An incubator's mains and control parts sit in this box on the cabinet's back panel; 600 are made a year. It must cover a 590 x 250 mm opening, whose centre is the datum, and the panel has screw holes at (±305, ±118) mm. A guard leaves 98 mm of depth behind the panel and 356 mm to each side. Its left side has an opening for the plugs, 12 to 82 mm behind the panel and 270 mm high, centred on the datum's height. Inside go a 24 V supply (215 x 115 x 30), a 160 x 100 board on 10 mm standoffs, and two relays, the taller 37 mm with its tabs. A C14 inlet (flange 51 x 36, cut-out 27.5 x 32), an RJ45 socket and an M20 gland must be reached from the side. Cables with plugs up to 20 mm wide come from the cabinet, and one from the gas valve and air pump comes down the panel's outside on the right. Drips may fall from above, and about 35 W of heat arises inside.

The box is 640 x 300 mm, so its floor overlaps the opening by 25 mm all round and closes it. Taking the box off opens the way into the cabinet. A depth of 88 mm holds the inlet's flange, 51 mm across the depth, and leaves 10 mm under the guard for lid and screw heads.

Steel sheet of 1.52 mm is laser cut and bent. It shields the live parts and can be earthed through welded studs, and it is powder coated after welding. Top and bottom end in 18 mm lips that take the lid's screws. The top also reaches 30 mm beyond the left side. With 5 mm, drips would fall clear of the empty sockets, which stand out by up to 3 mm, but they would land on the gland, which stands out by 24 mm, and on the mains plug, close to its joint with the inlet. With 30 mm they fall 6 mm clear of the gland and 27 mm from the plug's joint, and the top still clears the guard by 6 mm. On the right, where the cable from the gas valve and air pump comes down, the top reaches only 5 mm. Each upper corner also has a gap of 3 x 1.5 mm beside the lid that would let water in, and one of 1.5 x 1.5 mm beside the panel; a 1.5 mm slit under the top joins them. Gaps and slit are filled with silicone after coating.

Inlet, network socket and gland share the left side. Four 30 mm holes in the floor and one in the right side take grommets with a 24 mm bore, so finished cables pass with their plugs on. Water can follow the cable from the gas valve and air pump down into the right side's hole, so this cable must hang in a loop below the hole before it enters.

The part in build123d (millimetres):

```python
"""Control box. The origin is the cabinet's: the centre of the panel's opening, on the panel's outer face, is at (0, 551.52, 250).
y points away from the panel and z up; left is -x, as seen from the cabinet's front."""

from build123d import *

T16 = 1.52
PILOT, CLEAR = 2.8, 4  # holes for the 3.5 mm sheet screws
DEPTH = 550
BACK = DEPTH + T16
BOX_W, BOX_H, BOX_D, BOX_Z, BOX_LIP = 640, 300, 88, 250, 18
STANDOFF = 10
BOARD_HOLES = [(x, y) for x in (-75, 0, 75) for y in (-45, 45)]
SUPPLY_HOLES = [(x, y) for x in (-75, 75) for y in (-25, 25)]
PLUG_HOLE, EAVES = 30, (30, 5)  # the plugs pass the box's grommets; its top sheds water so far beyond its left and right sides
BOX_FLOOR = BACK + T16
UP = (0, 0, 1)
AFT = (0, 1, 0)
LEFT = (-1, 0, 0)
RIGHT = (1, 0, 0)
BELOW = (Align.CENTER, Align.CENTER, Align.MAX)
CUT = Mode.SUBTRACT
SIDES = (-1, 1)


def at(x, y, z, out=UP):
    """A place whose own z points along out; on an upright face its own y points up."""
    return Location(Plane((x, y, z), x_dir=RIGHT if out[2] else (-out[1], out[0], 0), z_dir=out))


INLET, NETWORK, GLAND = (at(-BOX_W / 2, BACK + y, z, LEFT) for y, z in ((50, 165), (24, 340), (58, 340)))
SUPPLY, RELAY, SAFETY_RELAY = (at(x, BOX_FLOOR, z, AFT) for x, z in ((-62, 180), (-130, 287), (-130, 335)))
BOARD = at(170, BACK + STANDOFF, 262, AFT)
BOX_GROMMETS = [*[at(x, BOX_FLOOR, z, AFT) for x, z in ((-272, 280), (170, 352), (225, 165), (165, 165))], at(BOX_W / 2, BACK + 45, 300, RIGHT)]
BOX_SCREWS = [at(s * 305, BOX_FLOOR, BOX_Z + t * 118, AFT) for s in SIDES for t in SIDES]
LID_SCREWS = [at(x, BACK + BOX_D + T16, BOX_Z + s * (BOX_H / 2 + 10), AFT) for s in SIDES for x in (-280, 0, 280)]
RELAY_EARS = 23.8
RELAY_SCREWS = [relay * Pos(s * RELAY_EARS, 0, 3) for relay in (RELAY, SAFETY_RELAY) for s in SIDES]
INLET_HOLES = [Pos(s * 20, 0, 3) for s in SIDES]


def drill(d, places, depth=15):
    with Locations(*places):
        Cylinder(d / 2, depth, align=BELOW, mode=CUT)


def outline(*corners):
    """A polygon; a corner's third number rounds it."""
    with BuildSketch() as shape:
        with BuildLine():
            Polyline([c[:2] for c in corners], close=True)
        make_face()
        for x, y, r in (c for c in corners if len(c) == 3):
            fillet(shape.vertices().sort_by_distance((x, y, 0))[0], r)
    return shape.sketch


def bent(t, *corners):
    """The section of a bent sheet that lies left of a line of corners; a third number is an inside radius other than t."""
    points = [Vector(c[:2]) for c in corners]
    normals = [Vector(UP).cross(b - a).normalized() for a, b in zip(points, points[1:])]
    near, far = [], []
    for corner, p, a, b in zip(corners, points, normals[:1] + normals, normals + normals[-1:]):
        q, turn, r = p + (a + b) * t / (1 + a.dot(b)), a.cross(b).Z, (*corner, t)[2]
        size = 3 if abs(turn) > 1e-6 else 2
        near.append((p.X, p.Y, r + t * (turn > 0))[:size])
        far.append((q.X, q.Y, r + t * (turn < 0))[:size])
    return outline(*near, *reversed(far))


def prism(plane, shape, start, end, mode=Mode.ADD, taper=0):
    """Extrudes a shape between two heights over a plane."""
    with BuildSketch(plane.offset(start)) as sketch:
        add(shape)
    extrude(sketch.sketch, end - start, dir=plane.z_dir, mode=mode, taper=taper)


def window(w, h, x=0, y=0, r=0):
    return outline(*[(x + s * w / 2, y + t * h / 2, r)[:3 if r else 2] for s, t in ((-1, -1), (1, -1), (1, 1), (-1, 1))])


def mirrored(*half):
    """A line of corners from left to right, from its right half."""
    return [(-x, *rest) for x, *rest in reversed(half)] + list(half)


x, z, edge = BOX_W / 2, BOX_H / 2, 2 * T16
with BuildPart() as box:
    prism(Plane.XY.offset(BOX_Z), bent(T16, *mirrored((x, BACK), (x, BACK + BOX_D))), edge - z, z - edge)
    hat = mirrored((z, BACK), (z, BACK + BOX_D - T16), (z + BOX_LIP, BACK + BOX_D - T16))
    prism(Plane((0, 0, BOX_Z), UP, LEFT), bent(T16, *hat), edge - x, x - edge)
    # the gaps and slits at the upper corners are filled with silicone, which is not drawn
    prism(Plane.XY.offset(BOX_Z + z), window(BOX_W + sum(EAVES), BOX_D - 2 * edge, (EAVES[1] - EAVES[0]) / 2, BACK + BOX_D / 2), -T16, 0)
    drill(CLEAR, BOX_SCREWS)
    drill(PILOT, RELAY_SCREWS + LID_SCREWS)
    drill(4.5, [SUPPLY * Pos(*p) for p in SUPPLY_HOLES])
    drill(3.4, [INLET * hole for hole in INLET_HOLES])
    drill(4.2, [BOARD * Pos(*p) for p in BOARD_HOLES])
    drill(PLUG_HOLE, BOX_GROMMETS)
    drill(20.4, [GLAND])
    prism(Plane(INLET), window(27.5, 32, r=1), -T16, 0, CUT)  # IEC 60320 C14
    prism(Plane(NETWORK), window(16.4, 14.4), -T16, 0, CUT)  # RJ45

result = box.part
```
